Two sliding racks in a robot gripper need a lid that keeps them down and ends their travel.

Datum: the gripper's axis and the front face of its round body, 66 mm across. Racks 8 mm wide lie just below that face at y = ±11.2 and slide ±12.5 mm along x, in opposite senses. For the rack at +y, at mid-travel: a raised pad 5 mm wide runs from x = 24 outward past the body's edge, and a 3 mm pin stands 1.5 mm proud at x = -10, y = 12.2. The other rack is the same, turned by 180°.

The fingers screwed to the pads pass 2.4 mm above the face. The body has M3 threads at (±7, ±27).

Gripping a cup tips each rack, which lifts its inner end with up to 50 N. At stall the drive pushes a rack with up to 225 N if only one has reached its stop. Splashes of coffee and syrup. 120 a year.

The fingers leave only 2.4 mm, so the lid is a flat disc of 1.5 mm 304, laser cut, 65 mm across. Stainless resists the syrup. A rack's inner end lifts the lid some 25 mm from the nearest screw; whether 1.5 mm is stiff enough there is to be tested.

Two closed slots, 28 × 3.5 mm, take the pins. The 28 is 25 of travel plus the 3 mm pin, so the slot's ends are the stops and no extra part is needed. At 225 N the pin presses on 3 × 1.5 mm, which is 50 MPa.

Two open slots, 5.5 mm wide, let the pads run out past the edge. They start at x = ±11.5, exactly where a pad ends its inward travel, so pad and pin arrive together there.

Between the slots 7.5 mm of metal remains, and 5 mm toward the rim. Four 3.4 mm holes match the body's threads. The edges are tumbled, as cups and cleaning cloths pass close by.

The model, in FreeCAD:

```python
"""Gripper cover."""

import math
import FreeCAD as App
import Part
from FreeCAD import Vector

SHEET = 1.5
DOWEL = 3
GRIPPER_D = 66
MODULE = 0.8
PINION_TEETH = 20
RACK = 8
RACK_PAD = (24, 5, 2.5)
PITCH_R = MODULE * PINION_TEETH / 2
RACK_Y = PITCH_R - MODULE + RACK / 2
JAW_TRAVEL = 12.5
RACK_STOP = -10  # the stop pin that runs in the cover's slot
GRIPPER_COVER_SCREWS = ((7, 27), (-7, 27), (7, -27), (-7, -27))
METRIC = {2: (0.4, 2.4, 3.8, 4.3, 1.5), 2.5: (0.45, 2.9, 4.5, 5, 2), 3: (0.5, 3.4, 5.5, 6, 2.5), 4: (0.7, 4.5, 7, 8, 3),
          6: (1, 6.6, 10, 11, 5), 8: (1.25, 9, 13, 15, 6)}


def slot(x, y, length, width, height):
    """A slot along x, centred on x, y, with its overall length."""
    r = width / 2
    h = length / 2 - r
    outline = [
        Part.LineSegment(Vector(x - h, y - r, 0), Vector(x + h, y - r, 0)),
        Part.Arc(Vector(x + h, y - r, 0), Vector(x + h + r, y, 0), Vector(x + h, y + r, 0)),
        Part.LineSegment(Vector(x + h, y + r, 0), Vector(x - h, y + r, 0)),
        Part.Arc(Vector(x - h, y + r, 0), Vector(x - h - r, y, 0), Vector(x - h, y - r, 0)),
    ]
    wire = Part.Wire([c.toShape() for c in outline])
    return Part.Face(wire).extrude(Vector(0, 0, height))


lid_r = GRIPPER_D / 2 - 0.5
lid = Part.makeCylinder(lid_r, SHEET)
# the cylinder's seam lies in a rack notch, which leaves the rim in whole faces
lid.rotate(Vector(0, 0, 0), Vector(0, 0, 1), math.degrees(math.asin(RACK_Y / lid_r)))

cuts = []
notch_w = RACK_PAD[1] + 0.5
for side in (1, -1):
    x = side * (RACK_PAD[0] - JAW_TRAVEL + 20)
    y = side * RACK_Y
    cuts.append(Part.makeBox(40, notch_w, SHEET + 2, Vector(x - 20, y - notch_w / 2, -1)))
    stop_slot = slot(side * RACK_STOP, side * (RACK_Y + 1), 2 * JAW_TRAVEL + DOWEL, DOWEL + 0.5, SHEET + 2)
    cuts.append(stop_slot.translated(Vector(0, 0, -1)))
for x, y in GRIPPER_COVER_SCREWS:
    cuts.append(Part.makeCylinder(METRIC[3][1] / 2, SHEET + 2, Vector(x, y, -1)))

result = lid.cut(cuts)
Part.show(result)
```
